The lower shell of a drone's lift-out battery. Datum: the middle of its rim; y forward, z up.

- Contents: 14 pouch cells, 234 x 8.4 x 85 mm, stacked along y with an 8 mm foam cushion at each end. A 250 x 126 mm board lies over them at z = -40.
- Lid: 310 x 138 mm, with a nose up to 126 mm wide reaching y = -136. Screws from above at (±148, ±56); from below, into bosses at z = 14, at (±43, -76) and (±43, -122).
- The lid's gasket must be squeezed to 1 mm.
- A 71 x 29 mm plug passes down at y = -114.
- Aircraft guides: faces at x = ±143.4, each with a 4.4 mm upright slot at y = 0 and a ledge at z = -3.
- 7 kg pack at 2.9 g (full thrust, empty tank): 200 N on the ledges.
- Rain; a failing cell must not spread fire.
- 20,000 a year.

Fire decides the material: flame-retardant polycarbonate, PC V0, injection-moulded as a deep tub, 286 x 136 x 140 mm. Walls are 2.5 mm with 0.6 degrees of draft. Whether the case contains a failing cell is to be tested. Its gas must get out, though: a 15.5 Ah cell gives off some 20 L, and only about 3 L is free inside, so a closed case would burst. The right end wall therefore has a 20 mm hole at y = 35, z = -22, above the board and between the guide and the corner boss; a side core of the mould leaves it. The battery's designer is asked to add a bought vent that clips into it, at most 28 mm across and 10 mm proud, with a 15 mm bore behind a membrane that breathes, keeps rain out and bursts at 0.1 bar. That pressure drives about 14 L/s through the open bore: one cell's gas in about 1.5 s. Hardly more than the gasket holds the front wall's top edge, though: it would bulge by several millimetres, at up to some 47 MPa, and open the seam. The designer is therefore also asked for a lip on the lid, 2 mm thick and 4 mm deep, over the rim's front edge. With it the wall sees some 20 MPa, a third of what polycarbonate bears.

**Cells.** Two inner ribs stand 234.2 mm apart and locate the cells' ends. Their tops carry the board at z = -40. Along y there are about 129 mm for 117.6 mm of cells, so the two cushions are squeezed from 16 to about 11 mm and hold the stack.

**Rim.** A 3 mm flange follows the lid's outline. It hangs on the guides' ledges and carries the pack. At each corner screw a 1 mm stop sets the gasket's squeeze. Round the plug, four hollow towers 14 mm high take the screws that enter from below. The plug's opening has 0.4 mm of play.

**Guides.** A rib on each side, 3.8 mm thick under the flange and 1.8 mm at its foot, runs in the 4.4 mm slot down to z = -115 and keeps the pack upright as it slides in.

Inside corners are rounded, 1.3 mm at the floor and 0.8 mm at ribs, because polycarbonate cracks from sharp ones. The feet of the corner bosses, their stops and the towers have 0.6 mm, which just fits between the bosses and the wall's own rounding; the gasket's foam gives way to it. The screw heads' seats in the towers have 0.2 mm, which is all that the heads leave.

The model, in FreeCAD:

```python
"""Battery case."""

import math
import FreeCAD as App
import Part
from FreeCAD import Vector

UP = Vector(0, 0, 1)
DOWN = Vector(0, 0, -1)
SIDES = (1, -1)
PILOT = 2.3  # for 2.9 thread-forming screws
CORNER_R = 1.3
RIB_R = 0.8
FOOT_BLEND = 0.6
PACK_X = 143
PACK_HALF = 69
PACK_DEEP = 140
PACK_WALL = 2.5
LID_X = 155
LID_SCREW_X, LID_SCREW_Y = 148, 56
LID_SCREWS = [(sx * LID_SCREW_X, sy * LID_SCREW_Y) for sx in SIDES for sy in SIDES]
BEAK_SCREWS, TOWER_D, TOWER_H = [(s * 43, y) for s in SIDES for y in (-76, -122)], 10.6, 14  # they close the lid round the plug, from below
BEAK_X = 57
BEAK_Y = -136
PLUG_Y = -114
SHROUD = (71, 29)
SEAL_SET = 1
SEAL_STOP_D = 6
POUCH = (234, 8.4, 85)
BMS_Z = -40
PACK_RIB_X = POUCH[0] / 2 + 1.7
VENT_AT, VENT_D = (35, -22), 20  # y and z in the right end wall; a burst vent clips in


def oblong(x0, x1, y0, y1, r=0):
    (x0, x1), (y0, y1) = sorted((x0, x1)), sorted((y0, y1))
    return [(x0, y0, r), (x1, y0, r), (x1, y1, r), (x0, y1, r)]


def centred(wide, long, r=0, x=0, y=0):
    return oblong(x - wide / 2, x + wide / 2, y - long / 2, y + long / 2, r)


def both_sides(half):
    """An outline from its right half."""
    return [*half, *((-c[0], *c[1:]) for c in reversed(half))]


def outline(corners, z):
    """A wire at height z through corners (x, y, radius)."""
    points = [Vector(x, y, z) for x, y, r in corners]
    bends = []
    for i, (x, y, r) in enumerate(corners):
        p = points[i]
        if not r:
            bends.append((p, None, p))
            continue
        back = (points[i - 1] - p).normalize()
        ahead = (points[(i + 1) % len(points)] - p).normalize()
        half = back.getAngle(ahead) / 2
        run = r / math.tan(half)
        middle = p + (back + ahead).normalize() * (r / math.sin(half) - r)
        bends.append((p + back * run, middle, p + ahead * run))
    edges = []
    for i, (start, middle, end) in enumerate(bends):
        if middle is not None:
            edges.append(Part.Arc(start, middle, end).toShape())
        edges.append(Part.LineSegment(end, bends[(i + 1) % len(bends)][0]).toShape())
    return Part.Wire(edges)


def pad(corners, z0, z1, draft=0):
    """An outline extruded from z0 to z1; an oblong can narrow by the draft."""
    base = outline(corners, z0)
    if not draft:
        return Part.Face(base).extrude(Vector(0, 0, z1 - z0))
    inset = abs(z1 - z0) * math.tan(math.radians(draft))
    (x0, y0, r), (x1, y1, _) = corners[0], corners[2]
    end = oblong(x0 + inset, x1 - inset, y0 + inset, y1 - inset, r - inset if r else 0)
    return Part.makeLoft([base, outline(end, z1)], True, True)


def rib(x, wide, long, z0, z1, draft):
    """A rib along y that is wide at z0 and narrows by the draft up to z1."""
    foot = wide / 2
    top = foot - (z1 - z0) * math.tan(math.radians(draft))
    section = [(x - foot, z0), (x + foot, z0), (x + top, z1), (x - top, z1), (x - foot, z0)]
    profile = Part.makePolygon([Vector(px, -long / 2, pz) for px, pz in section])
    return Part.Face(profile).extrude(Vector(0, long, 0))


def post(at, d, height, draft=0, way=UP):
    """A boss, pin or cored hole that is d across where it starts."""
    if draft:
        return Part.makeCone(d / 2, d / 2 - height * math.tan(math.radians(draft)), height, Vector(*at), way)
    return Part.makeCylinder(d / 2, height, Vector(*at), way)


def edges_at(part, z):
    """The edges centred at height z."""
    return [e for e in part.Edges if abs(e.CenterOfMass.z - z) < 0.01]


def rings(part, d, z):
    """The full circles that are d across at height z."""
    return [e for e in edges_at(part, z) if abs(e.Length - math.pi * d) < 0.01]


PACK_MOUTH = centred(2 * (PACK_X - PACK_WALL), 2 * (PACK_HALF - PACK_WALL) - 2, 6.5)


def round_shroud(gap):
    return centred(SHROUD[0] + 2 * gap, SHROUD[1] + 2 * gap, 4 + gap, 0, PLUG_Y)


def lid_plan(wall=0):
    return both_sides([(BEAK_X - wall, BEAK_Y + wall, 12 - wall), (BEAK_X + 6 - wall, wall - PACK_HALF, 3 + wall), (LID_X - wall, wall - PACK_HALF, 8 - wall), (LID_X - wall, PACK_HALF - wall, 8 - wall)])


floor = PACK_WALL - PACK_DEEP
case = pad(centred(2 * PACK_X, 2 * PACK_HALF - 2, 9), 0, -PACK_DEEP, 0.6)
case = case.makeFillet(CORNER_R + PACK_WALL, edges_at(case, -PACK_DEEP))
case = case.fuse(pad(lid_plan(), 0, -3)).removeSplitter()
for s in SIDES:
    case = case.fuse(pad(oblong(s * (PACK_X - 4), s * (PACK_X + 7), -1.9, 1.9), -3, -115, 0.5))  # runs in the rail

# pack and rails to the lid's underside, then rails to the pack's end walls
joints = [e for e in edges_at(case, -3) if abs(e.CenterOfMass.x) < LID_X - 4 and abs(e.CenterOfMass.y) < PACK_HALF - 0.5]
joints += [e for e in case.Edges if abs(e.CenterOfMass.x) < PACK_X and abs(e.CenterOfMass.y) < 2 and -116 < e.CenterOfMass.z < -4]
case = case.makeFillet(RIB_R, joints)

for x, y in LID_SCREWS:
    case = case.fuse(post((x, y, -3), 7, 9, 1, DOWN))
    case = case.fuse(post((x, y, 0), SEAL_STOP_D, SEAL_SET))
    case = case.cut(post((x, y, SEAL_SET), PILOT, 11, way=DOWN))

case = case.cut(pad(PACK_MOUTH, 0, floor, 0.6))
case = case.makeFillet(CORNER_R, edges_at(case, floor))
for s in SIDES:
    case = case.fuse(rib(s * PACK_RIB_X, 3.2, 2 * PACK_HALF - 6, floor, BMS_Z, 0.5))  # holds the cells, carries the board
joints = [e for e in case.Edges if abs(abs(e.CenterOfMass.x) - PACK_RIB_X) < 2 and floor - 1 < e.CenterOfMass.z < BMS_Z - 1]
case = case.makeFillet(RIB_R, joints)

case = case.cut(pad(round_shroud(0.4), 0, -3))
for x, y in BEAK_SCREWS:
    case = case.fuse(post((x, y, 0), TOWER_D, TOWER_H, 1))
    case = case.cut(post((x, y, TOWER_H), 3.2, PACK_WALL, way=DOWN))
    case = case.cut(post((x, y, TOWER_H - PACK_WALL), 6, TOWER_H + 1, -1, DOWN))

feet = rings(case, 7, -3) + rings(case, SEAL_STOP_D, 0) + rings(case, TOWER_D, 0)
case = case.makeFillet(FOOT_BLEND, feet)  # feet of bosses, stops and towers
case = case.makeFillet(0.2, rings(case, 6, TOWER_H - PACK_WALL))  # as much as the screws' heads leave
case = case.cut(post((PACK_X + 1, *VENT_AT), VENT_D, PACK_WALL + 2, way=Vector(-1, 0, 0)))  # lets a failing cell's gas out

result = case
Part.show(result)
```
